Behind the 1.5 mm aluminium face of a dock's pusher, this part stiffens the face and, in one pusher of each dock, holds four charging pins at 17.6 V and 5 A. From the middle of the outer face at pin height, with x pointing back, the pusher's end walls, bent to an inside radius of 1.5 mm, are 147 mm apart with M3 screws at x 10, its two 1.5 mm carrier fins stand at y ±48 from x 4 to 19, and there is 13 mm of room above and below. The pins sit at y -62, 20.5, 38.5 and 65, pass through 6.4 mm holes in the face, have 3 mm bodies 15 mm long behind a 4 mm collar, and push back with 1.2 N each, while the aircraft's feet press on the face with up to 30 N near its ends; one design for both pushers, 300 a year.

The pins must be insulated from the aluminium and held square, so a nylon block fills the space behind the face. PA12 sintered from powder gives the slots, pocket and cross holes in one piece without a mould.

The block is drawn 147.9 mm long, to be sanded to a sliding fit between the end walls, and 20 mm high. Its 15 mm depth equals the pin's body, so the collar bears on the front and the solder tail comes out at the back. The bores are 3.25 mm, which leaves room for adhesive.

The sliding fit can't be had straight from the powder: at 146.9 mm it leaves 0.1 mm of play, and sintered nylon varies by about 0.3%, or 0.4 mm on this length, so some blocks would not go in and others would sit loose. Each end is therefore 0.5 mm longer, so that even a short block, at 147.5 mm, has nylon to spare. Both ends are sanded back equally until the block slides into its pusher, and the inserts go in last. Their holes run out through the added nylon. The same variation moves each hole's floor by up to 0.2 mm from the sanded end, so the holes are 4.5 mm deep from there, and the 4 mm inserts never stand proud.

Two 3 mm slots, open at the back, let the block slide over the fins. The front corners are cut back 2.5 mm, which leaves about 2 mm after sanding, to clear the pusher's bends. A pocket from y -42 to 12 leaves out nylon where there are no pins. A threaded insert in each end takes the M3 screw, because a thread in the nylon itself would wear.

The part in build123d (millimetres):

```python
"""Contact block."""

from functools import cache
from build123d import *

SHEET = 1.5
FIN = 48
PUSHER_LENGTH = 150
BLOCK_SCREW = 10
PADS = (-62, 20.5, 38.5, 65)
BOND = 0.25
CUT = Mode.SUBTRACT
X, Y, Z = Vector(1, 0, 0), Vector(0, 1, 0), Vector(0, 0, 1)
SIDES = (1, -1)  # toward +y, then toward -y


def seat(origin, z=Z, x=None):
    """A plane with its normal along z, and its x as near to the given way as it can lie."""
    z = Vector(z).normalized()
    x = Vector(x) if x is not None else X if abs(z.X) < 0.9 else Y
    return Plane(Vector(origin), x_dir=x - z * x.dot(z), z_dir=z)


def rounds(d, z0, z1, *spots, on=Plane.XY, mode=Mode.ADD):
    """Bosses or holes of diameter d, from z0 to z1 over the plane."""
    with BuildSketch(on.offset(z0)) as s:
        with Locations(*(spots or [(0, 0)])):
            Circle(d / 2)
    extrude(s.sketch, amount=z1 - z0, dir=on.z_dir, mode=mode)


def pads(w, h, z0, z1, *spots, r=0, on=Plane.XY, mode=Mode.ADD):
    """Pads or pockets of w x h with corner radius r, from z0 to z1 over the plane."""
    with BuildSketch(on.offset(z0)) as s:
        with Locations(*(spots or [(0, 0)])):
            RectangleRounded(w, h, r) if r else Rectangle(w, h)
    extrude(s.sketch, amount=z1 - z0, dir=on.z_dir, mode=mode)


def block(x0, x1, y0, y1, z0, z1, **how):
    pads(abs(x1 - x0), abs(y1 - y0), z0, z1, ((x0 + x1) / 2, (y0 + y1) / 2), **how)


def outline(points, r=0):
    face = Face(Wire.make_polygon([Vector(*p) for p in points]))
    return face.fillet_2d(r, face.vertices()) if r else face


def prism(points, z0, z1, r=0, on=Plane.XY, mode=Mode.ADD):
    extrude(on.offset(z0) * outline(points, r), amount=z1 - z0, dir=on.z_dir, mode=mode)


BLOCK_H, BLOCK_DEPTH = 20, 15
END_STOCK = 0.5  # on each end, sanded back until the block slides into its pusher


@cache
def make_contact_block():
    """Backs a pusher's face, round the fins; the right one holds the sprung pins."""
    half = PUSHER_LENGTH / 2 - SHEET - 0.05  # once sanded
    end, corner = half + END_STOCK, SHEET + 2 + END_STOCK
    with BuildPart() as p:
        prism([(SHEET, -half + 2), (corner, -end), (SHEET + BLOCK_DEPTH, -end), (SHEET + BLOCK_DEPTH, end), (corner, end), (SHEET, half - 2)], -BLOCK_H / 2, BLOCK_H / 2)
        pads(BLOCK_DEPTH, 3, -BLOCK_H, BLOCK_H, *[(3.6 + BLOCK_DEPTH / 2, side * FIN) for side in SIDES], mode=CUT)
        block(4, 20, -42, 12, -BLOCK_H / 2 + 2, BLOCK_H / 2 - 2, mode=CUT)
        rounds(3 + BOND, 0, 20, *[(y, 0) for y in PADS], on=Plane.YZ, mode=CUT)
        for side in SIDES:
            rounds(4, -4.5, END_STOCK, on=seat((BLOCK_SCREW, side * half, 0), side * Y), mode=CUT)  # for a 4 long insert
            rounds(3.2, -5.2, 0, on=seat((BLOCK_SCREW, side * half, 0), side * Y), mode=CUT)
    return p.part


result = make_contact_block()
```
